This block closes the motor end of a linear axis and holds its drive screw against thrust. X is from the block's outer face toward the axis, Y from the centre line, Z from the wall.

- Screw axis at Y -17, Z 30. Two bearings, 28 mm outside and 16 mm wide together, start at X 5; only their outer rings may be touched.
- A clamp ring, 46 mm across, presses on them with four M4 screws on a 36 mm circle. It also centres the belt housing.
- Base end at X 7: M4 screws at (±45, 5) and (±45.5, 31); 3 mm dowels at (±38, 5.5). The block must shift 0.2 mm each way for alignment.
- Inside the base: 88 mm between walls, floor at Z 7.5 (Z 11 beyond Y ±35), a rail 20 × 15.5 mm at Y 22. A shoulder 2 mm high runs beside the rail from Y 9 to 12, and the upper end screws stand 0.5 mm out of the walls.
- Outline to follow: base 100 mm wide with walls to Z 36; cover 80 mm wide, its sides starting at Z 49.5, arched at radius 140 mm to Z 60, with a middle band 45 mm wide raised 1 mm. A slot in each side of the base, at Z 15.5, takes M3 square nuts from the end.
- Belt housing on the outer face: M5 at (-39.5, 15), (5.5, 15), (5.5, 45), (34, 30); 3 mm dowel at (20, 30).
- Cover seats at Z 52.5, M4 at Y ±27.5, X 12; M4 bumper at (21, 41).
- Thrust 340 N either way; 500 a year.

The bearing pair must sit square and take thrust both ways, and 500 a year does not pay for a casting die. I mill the block from 6061-T6 plate.

A 7 mm plate lies on the base's end. It is too thin for 16 mm of bearings, so a boss reaches 18 mm further into the channel and bridges the rail.

The 46 mm recess and the 28 mm bearing seat are bored from one side in one set-up, so the clamp ring, and the belt housing on it, stay concentric with the screw. The seat ends in a shoulder with a 24 mm hole, which touches only the outer ring. The recess is 5.5 mm deep, 0.5 mm past the bearings' face, so the ring presses on the bearings and not on the block.

Guide holes of 3.4 mm on 3 mm dowels give the 0.2 mm of shift. The plate's back edge is 0.3 mm off the wall, so shifting never makes it touch.

The boss's inside corners have a radius of 5 mm, so the one over the rail clears the rail's top edge by 0.76 mm. At 6.5 mm it would clear it by only 0.14 mm, less than the 0.2 mm of shift.

The part in FreeCAD (millimetres):

```python
"""Bearing block."""

import math
import FreeCAD as App
import Part
from FreeCAD import Vector

SCREW_Y, SCREW_Z = -17, 30
RAIL_Y = 22                         # middle of the rail
PITCH = {4: 0.7, 5: 0.8}
CLEAR = {4: 4.5}
SINK = {4: 7.5}                     # counterbores for ISO 4762 heads
DRILL_POINT = 140                   # carbide drills
RUN_OUT = 2.5                       # pitches of core hole under a blind thread
PILOT_PAST = 0.6                    # pilot hole under a blind reamed hole
MOUTH = 0.3                         # chamfer at tapped and reamed holes
LEAD_IN = 0.5                       # chamfer at bores and spigots
DOWEL_D = 3
DOWEL_L = 10
DOWEL_OUT = 2.5
DOWEL_GRIP = 0.02                   # its own hole is reamed this much under it
BASE_W = 100
WALL_H = 36
EDGE_R = 5
PLATE_T = 7                         # plate of the bearing block, between housing and base
FLOOR_T, WALL_IN = 7.5, 44
LEDGE_IN, LEDGE_TOP = 35, 11        # along each wall, for the mounting holes
SLOT_Z = 15.5
OPEN_PORT = (45.5, WALL_H - EDGE_R)
PORTS = [(side * y, z) for side in (1, -1) for y, z in ((BASE_W / 2 - EDGE_R, EDGE_R), OPEN_PORT)]
BASE_DOWELS = [(side * 38, LEDGE_TOP / 2) for side in (1, -1)]              # in both ends, to guide the end blocks on
RAIL_W = 20
RAIL_H = 15.5
COVER_W = 80
COVER_TOP = 60
COVER_LIP_Z = 49.5
ARCH_R, BAND_W, BAND_H, COVER_EDGE_R = 140, 45, 1, 3.5
COVER_SEAT_Z, COVER_LAND = 52.5, (23, 32)       # lands under the screws
COVER_SCREW_Y = 27.5
COVER_SCREW_END = 5
COVER_THREAD = 7.5
BOSS_GAP = 0.5                      # between a boss and the profiles that it stands in
BOSS_R = 5                          # its inside corners, small enough to clear the rail's top edge when the block shifts
GUIDE_HOLE_D = 3.4                  # round the base's dowels: each end block has room to be set in line with the drive screw's nut
PLATE_LIFT = 0.3                    # the end plates stay clear of the machine's face, however they are set
BEARING_BLOCK_L = 25
NOTCH_W, NOTCH_T, NOTCH_R, NOTCH_EDGE_R = 8, 6, 2.5, 1.2           # lets the square nuts in
BAND_RAMP = 1.2                     # the band's step is a ramp on the end plates
BLOCK_SINK_T = 4.3
FIXED_BEARING = (12, 28, 8)         # 7001: bore, outside, width
PAIR_X = 5                          # outer face of the bearing pair
PAIR_END = PAIR_X + 2 * FIXED_BEARING[2]
RING_CLEAR_D = 24                   # shoulders touch the outer rings only
RETAINER_D = 46
RETAINER_PCD = 36
RETAINER_GAP = 0.5
RETAINER_THREAD = 10.5
RETAINER_HOLES = [(RETAINER_PCD / 2 * y, RETAINER_PCD / 2 * z) for y, z in ((1, 0), (0, 1), (-1, 0), (0, -1))]
BUMPER_THREAD = 7.5
BUMPER_AT = (21, 41)                # Y and Z, on the boss's inner end
HOUSING_SPREAD, HOUSING_OUTER_Y, HOUSING_THREAD = (22.5, 15), 34, 9.5   # three screws round the retainer, one over the rail
HOUSING_SCREWS = [(SCREW_Y + i * HOUSING_SPREAD[0], SCREW_Z + j * HOUSING_SPREAD[1]) for i, j in ((-1, -1), (1, -1), (1, 1))] + [(HOUSING_OUTER_Y, SCREW_Z)]
HOUSING_DOWEL = (20, SCREW_Z)
PX = Vector(1, 0, 0)
NX = Vector(-1, 0, 0)
PZ = Vector(0, 0, 1)


def across(x, points, y0=0, z0=0):
    """Points (y, z) of a cross-section, at x."""
    return [Vector(x, y0 + y, z0 + z) for y, z in points]


def both_sides(half):
    """The corners of a symmetric outline from those of its right half."""
    return [*half, *[(-p[0], *p[1:]) for p in reversed(half)]]


def turned(points):
    """A solid of revolution through corners (radius, place along the axis)."""
    corners = [Vector(r, 0, z) for r, z in points]
    face = Part.Face(Part.makePolygon(corners + corners[:1]))
    return face.revolve(Vector(0, 0, 0), PZ, 360)


def point_of(d):
    return d / 2 / math.tan(math.radians(DRILL_POINT / 2))


def core_of(m):
    return round(m - PITCH[m], 1)


def pilot_of(d):
    return round(d - 0.2, 1)


def tapped(m, depth):
    """A blind thread with its core hole."""
    core, end = core_of(m) / 2, depth + RUN_OUT * PITCH[m]
    tip = end + point_of(2 * core)
    return turned([(0, 0), (m / 2 + MOUTH, 0), (m / 2, -MOUTH), (m / 2, -depth), (core, -depth), (core, -end), (0, -tip)])


def reamed(d, depth):
    """A blind dowel hole with its pilot hole."""
    pilot, end = pilot_of(d) / 2, depth + PILOT_PAST
    return turned([(0, 0), (d / 2 + MOUTH, 0), (d / 2, -MOUTH), (d / 2, -depth), (pilot, -depth), (pilot, -end), (0, -end - point_of(2 * pilot))])


def bored(d, depth, chamfer_size=LEAD_IN):
    """A flat-bottomed or through bore with a lead-in."""
    return turned([(0, 0), (d / 2 + chamfer_size, 0), (d / 2, -chamfer_size), (d / 2, -depth), (0, -depth)])


def cut(shape, tool, normal, *points):
    """The shape less the tool at each point, the tool's Z along the normal."""
    for p in points:
        place = App.Placement(p, App.Rotation(PZ, normal))
        shape = shape.cut(tool.transformed(place.toMatrix()))
    return shape


def plain(d, depth):
    return Part.makeCylinder(d / 2, depth, Vector(0, 0, -depth))


def arch(y, below=0):
    """Height of the cover's arch at y, so far below its outer radius."""
    return COVER_TOP - ARCH_R + math.sqrt((ARCH_R - below) ** 2 - y * y)


def rounded(solid, radius, corners):
    """Fillets the edges along X that pass through the corners (y, z)."""
    edges = [e for e in solid.Edges
             if any(math.hypot(e.CenterOfMass.y - y, e.CenterOfMass.z - z) < 0.01 for y, z in corners)]
    return solid.makeFillet(radius, edges)


def along_x(wire, length):
    return Part.Face(wire).extrude(PX * length)


def end_plate():
    """Plate with the outline of base and cover in one."""
    side, top, root = BASE_W / 2, COVER_W / 2, BASE_W / 2 - NOTCH_T
    crest, foot = BAND_W / 2 - BAND_RAMP, BAND_W / 2 + BAND_RAMP
    low, high = SLOT_Z - NOTCH_W / 2, SLOT_Z + NOTCH_W / 2
    middle = (foot + top) / 2
    edges = [
        Part.LineSegment(*across(0, [(-side, PLATE_LIFT), (side, PLATE_LIFT)])).toShape(),
        Part.Arc(*across(0, [(-crest, arch(crest)), (0, COVER_TOP), (crest, arch(crest))])).toShape(),
    ]
    for s in (1, -1):
        wall = [(side, PLATE_LIFT), (side, low), (root, low), (root, high), (side, high), (side, WALL_H), (top, WALL_H), (top, arch(top, BAND_H))]
        edges += Part.makePolygon(across(0, [(s * y, z) for y, z in wall])).Edges
        edges.append(Part.Arc(*across(0, [(s * y, arch(y, BAND_H)) for y in (foot, middle, top)])).toShape())
        edges.append(Part.LineSegment(*across(0, [(s * foot, arch(foot, BAND_H)), (s * crest, arch(crest))])).toShape())
    plate = along_x(Part.Wire(Part.sortEdges(edges)[0]), PLATE_T)
    plate = rounded(plate, EDGE_R, both_sides([(side, PLATE_LIFT), (side, WALL_H)]))
    plate = rounded(plate, COVER_EDGE_R, both_sides([(top, arch(top, BAND_H))]))
    plate = rounded(plate, NOTCH_EDGE_R, both_sides([(side, low), (side, high)]))
    return rounded(plate, NOTCH_R, both_sides([(root, low), (root, high), (foot, arch(foot, BAND_H)), (crest, arch(crest))]))


def boss():
    """The part of each end block that stands between base and cover; it bridges the rail."""
    wide, low, ledge, lip = WALL_IN - 2 * BOSS_GAP, FLOOR_T + BOSS_GAP, LEDGE_TOP + BOSS_GAP, COVER_LIP_Z - BOSS_GAP
    ramp, foot = ledge - low, 3 * BOSS_GAP - LEDGE_IN
    step, over_rail = RAIL_Y - RAIL_W / 2 - 2, FLOOR_T + RAIL_H + 2
    crown = [(wide, WALL_H), (COVER_W / 2, WALL_H), (COVER_W / 2, lip), (COVER_LAND[1] + 3, lip, BOSS_R), (COVER_LAND[1] - 0.5, COVER_SEAT_Z)]
    # corners (y, z) or (y, z, radius)
    points = [(-wide, ledge, 1), (foot, ledge, BOSS_R), (foot + ramp, low, 1), (step - ramp, low, 1), (step, ledge, 1),
              (step, over_rail, BOSS_R), (wide, over_rail, 1), *both_sides(crown)]
    corners = across(PLATE_T, [p[:2] for p in points])
    solid = along_x(Part.makePolygon(corners + corners[:1]), BEARING_BLOCK_L - PLATE_T)
    for radius in (1, BOSS_R):
        solid = rounded(solid, radius, [p[:2] for p in points if p[2:] == (radius,)])
    return solid


axis, recess = Vector(0, SCREW_Y, SCREW_Z), PAIR_X + RETAINER_GAP
block = end_plate().fuse(boss()).removeSplitter()
block = cut(block, bored(RETAINER_D, recess), NX, axis)
block = cut(block, bored(FIXED_BEARING[1], PAIR_END - recess), NX, Vector(recess, SCREW_Y, SCREW_Z))
block = cut(block, plain(RING_CLEAR_D, BEARING_BLOCK_L), NX, axis)
block = cut(block, tapped(4, RETAINER_THREAD), NX, *across(recess, RETAINER_HOLES, SCREW_Y, SCREW_Z))
block = cut(block, tapped(5, HOUSING_THREAD), NX, *across(0, HOUSING_SCREWS))
block = cut(block, reamed(DOWEL_D - DOWEL_GRIP, DOWEL_L - DOWEL_OUT), NX, Vector(0, *HOUSING_DOWEL))
block = cut(block, plain(CLEAR[4], PLATE_T), NX, *across(0, PORTS))
block = cut(block, plain(SINK[4], BLOCK_SINK_T), NX, *across(0, PORTS))
block = cut(block, bored(GUIDE_HOLE_D, PLATE_T, MOUTH), NX, *across(0, BASE_DOWELS))
block = cut(block, tapped(4, BUMPER_THREAD), PX, Vector(BEARING_BLOCK_L, *BUMPER_AT))
block = cut(block, tapped(4, COVER_THREAD), PZ, *[Vector(PLATE_T + COVER_SCREW_END, side * COVER_SCREW_Y, COVER_SEAT_Z) for side in (1, -1)])

result = block.removeSplitter()
Part.show(result)
```
